A robot's drilling spindle is carried by two upright bars. This part joins the spindle to them.

Positions from the centre, y along the spindle's axis, mm:

- Bars: 20 wide, 240 long, centred at x ±65. M8 threads at (±65, ±105), 17.5 deep; a 6 mm dowel in each at (±65, 92).
- Spindle: 27 kg, 140 wide. Its back is flat for 87 across, then falls away at 45°. M8 threads at (±30, ±90), 14 deep; 6 mm dowel holes at (0, ±60), 7 deep. Their dowels are pressed into this part: a round one at y = -60, a flatted one at y = 60.
- The spindle is screwed on from the bars' side, before the bars are fitted to the robot.
- Drill thrust of about 420 N along y, 70 from the spindle's back.
- The whole tool counts against the payload.
- Chips and coolant.

1,200 of them are needed each year.

A flat plate does this job, since both neighbours offer flat faces. It measures 150 × 260 mm and covers the bars with 10 mm to spare at each end.

All screws are M8 through 9 mm holes. The four into the bars have their heads on the spindle's side, where its sloping corners leave at least 15 mm for heads 8 mm high. The four into the spindle come from the other side, between the bars. No counterbores are needed.

Position comes from four reamed 6 mm dowel holes, two for the bars and two for the spindle, so a spindle can be changed without lining it up again.

At 15 mm thick, 6061-T6 bends by less than 0.01 mm between the bars under 500 N, and the plate weighs about 1.6 kg; steel would weigh nearly three times that. The outline is laser-cut and the holes are drilled and reamed on a mill.

The model, in build123d:

```python
"""Spindle plate."""

import math
from collections import namedtuple
from functools import cache
from build123d import *

STOCK = 4
SEAT_LEAD, SEAT_ANGLE = 1.2, 30  # the cone at the mouth of a fitted seat; this plate has none
PIN = (6, 12)  # the dowels' diameter and length
Thread = namedtuple("Thread", "pitch core clear head key")
METRIC = {3: Thread(0.5, 2.5, 3.4, 5.5, 2.5), 4: Thread(0.7, 3.3, 4.5, 7, 3), 5: Thread(0.8, 4.2, 5.5, 8.5, 4), 6: Thread(1, 5, 6.6, 10, 5),
          8: Thread(1.25, 6.8, 9, 13, 6), 10: Thread(1.5, 8.5, 11, 16, 8), 12: Thread(1.75, 10.2, 13.5, 18, 10),
          16: Thread(2, 14, 17.5, 24, 14), 20: Thread(2.5, 17.5, 22, 30, 17)}
TOOL_PLATE = (150, 260, 15)
TOOL_BAR = (20, 240, 65)
LOW = (Align.CENTER, Align.CENTER, Align.MIN)


def tan(angle):
    return math.tan(math.radians(angle))


def on(plane, x=0, y=0, z=0):
    """The plane, shifted in its own axes."""
    return Plane(plane.from_local_coords((x, y, z)), plane.x_dir, plane.z_dir)


def corners(dx, dy):
    return [(dx / 2, dy / 2), (-dx / 2, dy / 2), (-dx / 2, -dy / 2), (dx / 2, -dy / 2)]


def pair(span):
    return [(-span / 2, 0), (span / 2, 0)]


Seat = namedtuple("Seat", "name plane d depth rough lift fit", defaults=(0, 0, STOCK, False))
CORNER = 11
Flat = namedtuple("Flat", "name plane w h depth lift corner", defaults=(0, STOCK, CORNER))
Holes = namedtuple("Holes", "name plane at d depth tap ream", defaults=(None, 0))
Grooves = namedtuple("Grooves", "name plane at length depth d", defaults=(0,))  # along x: slots of the width d, or without it vees of 90 degrees that run out
Undercut = namedtuple("Undercut", "name plane w h height corner")  # a T-slot, up from its floor


def drilled(name, plane, at, m, depth):
    return Holes(name, plane, at, METRIC[m].clear, depth)


def reamed(name, plane, at, d, depth):
    return Holes(name, plane, at, d - (0.2 if d <= 13 else 0.25), depth + 2, None, d)


BAR_SPAN, BAR_PITCH = TOOL_PLATE[0] - TOOL_BAR[0], 210
BAR_SCREWS, SPINDLE_SCREWS = corners(BAR_SPAN, BAR_PITCH), corners(60, 180)
BAR_PIN_AT, SPINDLE_PINS = 92, [(0, -60), (0, 60)]
BAR_PINS = [(x, BAR_PIN_AT) for x, _ in pair(BAR_SPAN)]
ADAPTER_FACE = on(Plane.XY, z=TOOL_PLATE[2])
SPINDLE_PLATE_CUTS = [drilled("bar and spindle screws", ADAPTER_FACE, BAR_SCREWS + SPINDLE_SCREWS, 8, TOOL_PLATE[2]), reamed("bar and spindle pins", ADAPTER_FACE, BAR_PINS + SPINDLE_PINS, PIN[0], TOOL_PLATE[2])]


def peg(d, z0, z1, plane=Plane.XY, at=((0, 0),), mode=Mode.ADD, top=None):
    """Cylinders, or cones that end in the diameter top, standing on the plane."""
    with Locations(*[on(plane, x, y, z0) for x, y in at]):
        if top:
            Cone(d / 2, top / 2, z1 - z0, align=LOW, mode=mode)
        else:
            Cylinder(d / 2, z1 - z0, align=LOW, mode=mode)


def bore(d, z0, z1, plane=Plane.XY, at=((0, 0),), top=None):
    peg(d, z0, z1, plane, at, Mode.SUBTRACT, top)


def rounded(plane, w, h, r):
    with BuildSketch(plane) as outline:
        RectangleRounded(w, h, r) if r else Rectangle(w, h)
    return outline.sketch


def slab(w, h, r, z0, z1, plane=Plane.XY, mode=Mode.ADD):
    extrude(rounded(on(plane, z=z0), w, h, r), z1 - z0, dir=plane.z_dir, mode=mode)


def removed(cut):
    """The solids that a machined feature takes away."""
    def rods(d, z0, z1, at=((0, 0),)):
        return [Solid.make_cylinder(d / 2, z1 - z0, on(cut.plane, x, y, z0)) for x, y in at]

    if isinstance(cut, Flat):
        return [Solid.extrude(rounded(on(cut.plane, z=-cut.depth), cut.w, cut.h, cut.corner).face(), cut.plane.z_dir * (cut.depth + cut.lift + 1))]
    if isinstance(cut, Undercut):
        return [Solid.extrude(rounded(cut.plane, cut.w, cut.h, cut.corner).face(), cut.plane.z_dir * cut.height)]
    if isinstance(cut, Grooves):
        r, h = cut.d / 2 or cut.depth + 0.1, cut.depth + 0.1
        starts, ends = [[on(cut.plane, x + u, y, -cut.depth) for x, y in cut.at] for u, _ in pair(cut.length)]
        across = [(0, r, h), (0, -r, h), *([(0, -r, 0), (0, r, 0)] if cut.d else [(0, 0, 0)])]
        runs = [Solid.extrude(Face(Wire.make_polygon([start.from_local_coords(p) for p in across])), start.x_dir * cut.length) for start in starts]
        return runs + [Solid.make_cylinder(r, h, end) for end in starts + ends if cut.d]
    if isinstance(cut, Seat) and cut.fit:
        return [*rods(cut.d, -cut.depth, -SEAT_LEAD), Solid.make_cone(cut.d / 2, cut.d / 2 + 2 * SEAT_LEAD * tan(SEAT_ANGLE), 2 * SEAT_LEAD, on(cut.plane, z=-SEAT_LEAD))]
    if isinstance(cut, Seat):
        return rods(cut.d, -cut.depth, cut.lift + 1)
    wide, deep = (cut.tap.d, cut.tap.depth) if cut.tap else (cut.ream, cut.depth - 2) if cut.ream else (cut.d, cut.depth)
    return rods(wide, -deep, 0.1, cut.at) + (rods(cut.d, -cut.depth, -deep, cut.at) if deep < cut.depth else [])


def machined(cuts):
    add([solid for cut in cuts for solid in removed(cut)], mode=Mode.SUBTRACT)


def plate(w, h, t, r=0, holes=(), cuts=()):
    """A flat piece on z = 0; holes are (diameter, places)."""
    with BuildPart() as piece:
        slab(w, h, r, 0, t)
        for d, at in holes:
            bore(d, 0, t, at=at)
        if cuts:
            machined(cuts)
    return piece.part


@cache
def make_spindle_plate():
    return plate(*TOOL_PLATE, 4, cuts=SPINDLE_PLATE_CUTS)


result = make_spindle_plate()
```
